An aluminium capacitor can is near the potential of the minus pole of a 450 V DC link, and lies in an earthed bracket. It needs an insulating skin, working from -25 to +85 °C.

Take the can's floor as datum. The can is 76 mm across and 141.2 mm long, rounded 2 mm at the floor and 2.5 mm at the front rim. A rolled groove at 130.45 is about 6.7 mm wide and 1.7 deep, and a cable tie is pulled tight over it. The rim's metal reaches inwards to radius 33. Terminal posts inside it reach out to radius 24.4 and must stay free.

The floor is clamped against an earthed plate through a 0.5 mm insulating pad, 77 mm across. A heat-conducting filler, which spreads to 61 mm, must touch bare metal in the middle of the floor. From that bare metal to the plate we want at least 6.5 mm over surfaces. The skinned can may measure 76.1 to 76.9 mm across.

The skin has to grip a grooved can and turn in over both ends, which a shrink tube does by itself. I cut it from extruded PET tube, slip it over the can and shrink it in hot air.

At 0.4 mm thick it brings the can to 76.8 mm, just inside the band, and to 142 mm long. Over the groove it sags by only 0.4 mm, and the tie lies across it.

Both ends are left open to 63 mm. At the floor that lets the filler, 61 mm when spread, reach bare metal. The path from the bare floor out to the pad's edge and round it to the plate is 38.5 - 31.5 + 0.5 = 7.5 mm. At the front the same opening covers the rim's metal with 1.5 mm to spare, and stays 7 mm clear of the posts.

This is functional insulation only, so the bracket must stay earthed.

The part in FreeCAD (millimetres):

```python
"""Sleeve. As shrunk: it wraps both rims and sags a little over the bead."""

import math

import FreeCAD as App
import Part
from FreeCAD import Vector

CAN_R, CASE_L = 38, 142
FLOOR_R, CURL_R, SLEEVE_DIP = 2, 2.5, 0.4
BEAD_DEPTH = 2.5
SLEEVE_T = 0.4
SLEEVE_OPENING = 63  # 7.5 of creepage from the bare floor to the earthed plate
CAN_L = CASE_L - 2 * SLEEVE_T
STEP_Z = 3.5
SEAL_T = 3
SEAL_SQUEEZE = 0.75
BEAD_Z = CAN_L - 2 * CURL_R + SEAL_SQUEEZE - SEAL_T - STEP_Z

sag_r = (BEAD_DEPTH ** 2 + SLEEVE_DIP ** 2) / (2 * SLEEVE_DIP)


def side(skin):
    """Edges of one skin, from the lower opening round to the upper one."""
    r = CAN_R + skin
    top = CAN_L + skin
    sag_x = CAN_R - SLEEVE_DIP + sag_r
    sag_h = math.sqrt((sag_r - skin) ** 2 - (sag_x - r) ** 2)
    floor_m = (FLOOR_R + skin) * math.sqrt(0.5)
    curl_m = (CURL_R + skin) * math.sqrt(0.5)

    p1 = Vector(SLEEVE_OPENING / 2, 0, -skin)
    p2 = Vector(CAN_R - FLOOR_R, 0, -skin)
    p3 = Vector(r, 0, FLOOR_R)
    p4 = Vector(r, 0, BEAD_Z - sag_h)
    p5 = Vector(r, 0, BEAD_Z + sag_h)
    p6 = Vector(r, 0, CAN_L - CURL_R)
    p7 = Vector(CAN_R - CURL_R, 0, top)
    p8 = Vector(SLEEVE_OPENING / 2, 0, top)

    floor_mid = Vector(CAN_R - FLOOR_R + floor_m, 0, FLOOR_R - floor_m)
    sag_mid = Vector(sag_x - sag_r + skin, 0, BEAD_Z)
    curl_mid = Vector(CAN_R - CURL_R + curl_m, 0, CAN_L - CURL_R + curl_m)

    return [
        Part.LineSegment(p1, p2).toShape(),
        Part.Arc(p2, floor_mid, p3).toShape(),
        Part.LineSegment(p3, p4).toShape(),
        Part.Arc(p4, sag_mid, p5).toShape(),
        Part.LineSegment(p5, p6).toShape(),
        Part.Arc(p6, curl_mid, p7).toShape(),
        Part.LineSegment(p7, p8).toShape(),
    ]


upper_lip = Part.LineSegment(Vector(SLEEVE_OPENING / 2, 0, CAN_L + SLEEVE_T),
                             Vector(SLEEVE_OPENING / 2, 0, CAN_L)).toShape()
lower_lip = Part.LineSegment(Vector(SLEEVE_OPENING / 2, 0, 0),
                             Vector(SLEEVE_OPENING / 2, 0, -SLEEVE_T)).toShape()

profile = Part.Face(Part.Wire(side(SLEEVE_T) + [upper_lip] + side(0)[::-1] + [lower_lip]))
result = profile.revolve(Vector(0, 0, 0), Vector(0, 0, 1), 360)
Part.show(result)
```
